Grippers bolt to this flange at the end of a robot arm, by ISO 9409-1-50-4-M6: rim Ø63, recess Ø31.5, four M6 on a 50 mm circle and one Ø6 pin at 180°. It closes a round body, Ø116 with a bore of Ø84, whose front face is the datum; that face has six M4 threads on a 93 mm circle, from 15°, and two Ø4 dowels on it at 85° and 245°, and the tool face lies 21 mm in front. A light ring, Ø103 inside and 6.9 mm thick, lies on the body's face with a 1.5 mm sealing cord of Ø108 bore on each side, and must be lit from lamps on a Ø79 board whose top is 2.6 mm in front of the datum; the joint's torque peaks at 137 N m with a 20 kg load, in splash and dust, and 500 are needed a year.

The ISO face, the pilot and the ring's seat must share one axis, so the piece is turned from 6061-T6, then drilled, milled and anodised black. Its plate is 7 mm thick, and the ISO boss stands another 7 mm proud. That depth takes M6 threads 8 mm long and still leaves 3 mm of metal under the drilled holes, so no water gets in through them.

Behind the plate an inner wall, Ø102.8 outside and 7 mm deep, stands on the body. It carries the clamping force past the light ring, which is held only by its cords; a groove 1.15 mm deep takes the front one. Six windows, 20 mm wide, are milled through this wall between the screws to let the light out.

The six M4 screws sink into 4.5 mm wells. Their holes run right through, inside the front cord, so they must be sealing screws with an O-ring under the head. At 137 N m each takes 137 / 0.0465 / 6 = 490 N, with the two dowels behind them. A pilot of Ø83.96 centres the flange in the body.

The model, in CadQuery:

```python
"""Tool flange. The body's front face, the brief's datum, lies at z = 100; z runs toward the tool, whose face lies at z = 121."""

import math
import cadquery as cq

FIT = 0.04
O_CORD = 1.5
LEAD_IN = 0.5
DIAMOND_D, DIAMOND_LENGTH, DIAMOND_DEPTH = 4, 10, 6  # where a close pilot centres the piece, the pin's head is relieved along the radius
SMALL_R = 58
TOOL_LIGHT, TOOL_PLATE, TOOL_BOSS, TOOL_FACE = 100, 107, 114, 121
TOOL_ROOM_R, LIGHT_R, WINDOW_W, TOOL_SCREW_R, TOOL_SCREW_ANGLE = 42, 51.5, 20, 46.5, 15
ISO_RIM, ISO_RECESS, ISO_RECESS_DEPTH, ISO_PCD, ISO_PIN = 63, 31.5, 6, 50, 6  # ISO 9409-1-50-4-M6
TOOL_PIN_ANGLES = 85, 245  # two diamond pins let the flange go on one way only, and back the grip of its screws against the joint's torque
O_BORE = 108
O_GROOVE = (2, 1.15)
O_RING_R = (O_BORE + O_CORD) / 2
PITCH = {6: 1}
CLEAR = {4: 4.5}


def level(z):
    return cq.Workplane("XY", origin=(0, 0, z))


def polar(r, angle):
    return r * math.cos(math.radians(angle)), r * math.sin(math.radians(angle))


def tapped(places, m, depth):
    """A blind thread has three pitches of drilled hole under it."""
    thread = places.circle(m / 2).extrude(-depth)
    drilled = places.circle((m - PITCH[m]) / 2).extrude(-(depth + 3 * PITCH[m]))
    return thread.union(drilled)


def corners(profile):
    """A profile's points (r, z), with a third number turned into a chamfer of that size."""
    points = []
    for k, p in enumerate(profile):
        if len(p) == 2:
            points.append(p)
            continue
        for other in (profile[k - 1], profile[(k + 1) % len(profile)]):
            share = p[2] / math.dist(p[:2], other[:2])
            points.append((p[0] + (other[0] - p[0]) * share, p[1] + (other[1] - p[1]) * share))
    return points


def tool_flange_profile():
    pilot, recess = TOOL_ROOM_R - FIT / 2, TOOL_FACE - ISO_RECESS_DEPTH
    return [
        (0, TOOL_PLATE),
        (pilot - 2, TOOL_PLATE),
        (pilot - 2, TOOL_LIGHT - 2),
        (pilot, TOOL_LIGHT - 2, LEAD_IN),
        (pilot, TOOL_LIGHT),
        (LIGHT_R - 0.1, TOOL_LIGHT, LEAD_IN),
        (LIGHT_R - 0.1, TOOL_PLATE),
        (SMALL_R, TOOL_PLATE, 0.3),
        (SMALL_R, TOOL_BOSS, 1),
        (ISO_RIM / 2, TOOL_BOSS),
        (ISO_RIM / 2, TOOL_FACE, LEAD_IN),
        (ISO_RECESS / 2, TOOL_FACE, LEAD_IN),
        (ISO_RECESS / 2, recess),
        (0, recess),
    ]


TOOL_SCREW_SEAT, TOOL_SCREW_WELL = TOOL_BOSS - 4.5, 8

flange = cq.Workplane("XZ").polyline(corners(tool_flange_profile())).close().revolve(360, (0, 0, 0), (0, 1, 0))

o_ring_groove = (
    level(TOOL_PLATE)
    .circle(O_RING_R + O_GROOVE[0] / 2)
    .circle(O_RING_R - O_GROOVE[0] / 2)
    .extrude(O_GROOVE[1])
)
screw_holes = (
    level(TOOL_LIGHT - 1)
    .polarArray(TOOL_SCREW_R, TOOL_SCREW_ANGLE, 360, 6)
    .circle(CLEAR[4] / 2)
    .extrude(TOOL_BOSS - TOOL_LIGHT + 2)
)
iso_threads = tapped(level(TOOL_FACE).polarArray(ISO_PCD / 2, 45, 360, 4), 6, 8)
iso_pin_hole = level(TOOL_FACE).center(-ISO_PCD / 2, 0).circle(ISO_PIN / 2).extrude(-7)
pin_holes = (
    level(TOOL_LIGHT)
    .pushPoints([polar(TOOL_SCREW_R, a) for a in TOOL_PIN_ANGLES])
    .circle(DIAMOND_D / 2)
    .extrude(DIAMOND_LENGTH - DIAMOND_DEPTH + 1)
)
screw_wells = (
    level(TOOL_SCREW_SEAT)
    .polarArray(TOOL_SCREW_R, TOOL_SCREW_ANGLE, 360, 6)
    .circle(TOOL_SCREW_WELL / 2)
    .extrude(5)
)
# windows from the lamps to the ring
windows = (
    level(TOOL_PLATE - 1)
    .polarArray(TOOL_SCREW_R, TOOL_SCREW_ANGLE + 30, 360, 6)
    .rect(WINDOW_W, WINDOW_W)
    .extrude(-10)
)

result = (
    flange.cut(o_ring_groove)
    .cut(screw_holes)
    .cut(iso_threads)
    .cut(iso_pin_hole)
    .cut(pin_holes)
    .cut(screw_wells)
    .cut(windows)
)
```
